The fog unit of our robot needs a support that lets it slide out through the rear door. With liquid it weighs 6.5 kg; allow double for jolts.

The datum is the middle of the support's top face, x forward.
- Frame: two lengthwise members with inner faces 260 mm apart. Each has M6 threads at x = ±62, 15 mm below the datum.
- Unit: a flat plastic floor 230 mm square. At the rear it takes M5 screws from below at (−98, ±98). At the front, notches slide under two shoulder screws with M6 shanks at (98, ±80).
- Pump, valve and pipe hang under the floor, within 84 mm of the centre line and up to x = 47. They must pass out to the rear.
- A socket for the unit's leads hangs beside them at the rear right, fixed to the support by two M3 studs at x = −114 and −70, 114.5 mm from the centre line.

Disinfectant will drip here. Quantity: 150 a year.

The hanging pump and valve rule out a closed plate. A slot 174 mm wide runs from the rear edge to x = 60, so they pass with 3 mm on each side and stop 13 mm short of its end. What remains is a U, open to the door.

Two flanges, 27 mm deep, are bent down against the frame and take the M6 screws. They also stiffen the two side strips, each 42.5 mm wide. Over the flanges the shelf measures 259 mm, which leaves 0.5 mm a side. With two bends the width strays by up to 0.5 mm, so at 259.8 mm, with 0.1 mm a side, the shelf could jam between the members. The M6 screws draw up the gap.

The front bridge is 60 mm wide and 2 mm thick. At double load each shoulder screw bears 32 N, 50 mm from the frame, which gives 1.6 N m and about 45 MPa at its hole. Those holes are 6.2 mm, close to the shank, so that the shoulders seat; the rear ones are 5.5 mm.

Stainless 304 stands drips of peroxide or quaternary disinfectants uncoated; chlorine-based ones pit it where they dry, so they must be wiped off. The shelf is laser cut and bent twice; then two stainless M3 studs, not drawn here, are welded under the right strip for the socket.

The part in CadQuery (millimetres):

```python
"""Shelf."""

import cadquery as cq

PLATE = 2  # sheet thickness
CLEAR = {2: 2.4, 3: 3.4, 4: 4.5, 5: 5.5, 6: 6.6, 8: 9}  # clearance holes, ISO 273
SECTION = 20
FRAME_Y = 140
RAIL_BOLTS = 124
MID_RAIL_Z, SHELF_TOP, SHELF_L, SHELF_FLANGE, SHELF_SLOT = 607, 622, 240, 27, (174, 60)  # the slot is open to the door, so that the fog unit slides out
FLOOR_BOLTS = 196
SHOULDER_Y = 80


def grid(dx, dy, x=0, y=0):
    """The four corners of a hole pattern."""
    return [(x + i * dx / 2, y + j * dy / 2) for i in (-1, 1) for j in (-1, 1)]


FLOOR_BOLT_AT, SHOULDER_AT = grid(FLOOR_BOLTS, FLOOR_BOLTS)[:2], grid(FLOOR_BOLTS, 2 * SHOULDER_Y)[2:]  # from the middle of the shelf

half = FRAME_Y - SECTION / 2 - 0.5  # play for the bends' scatter; the screws draw it up

inside = (
    cq.Workplane("XY", origin=(0, 0, -SHELF_FLANGE))
    .box(SHELF_L, 2 * (half - PLATE), SHELF_FLANGE - PLATE, centered=(True, True, False))
    .edges("|X and >Z")
    .fillet(PLATE)
)
slot = (
    cq.Workplane("XY", origin=(SHELF_SLOT[1] - SHELF_L, 0, -PLATE))
    .box(SHELF_L, SHELF_SLOT[0], PLATE, centered=(False, True, False))
    .edges("|Z")
    .fillet(10)
)

shelf = (
    cq.Workplane("XY", origin=(0, 0, -SHELF_FLANGE))
    .box(SHELF_L, 2 * half, SHELF_FLANGE, centered=(True, True, False))
    .edges("|X and >Z")
    .fillet(2 * PLATE)
    .cut(inside)
    .cut(slot)
)
shelf = (
    shelf.copyWorkplane(cq.Workplane("XY"))
    .pushPoints(FLOOR_BOLT_AT)
    .hole(CLEAR[5])
    .copyWorkplane(cq.Workplane("XY"))
    .pushPoints(SHOULDER_AT)
    .hole(6.2)  # close, so that the shoulders seat
    .copyWorkplane(cq.Workplane("XZ", origin=(0, -half, 0)))
    .pushPoints([(s * RAIL_BOLTS / 2, MID_RAIL_Z - SHELF_TOP) for s in (-1, 1)])
    .hole(CLEAR[6], 2 * half)
)

result = shelf
```
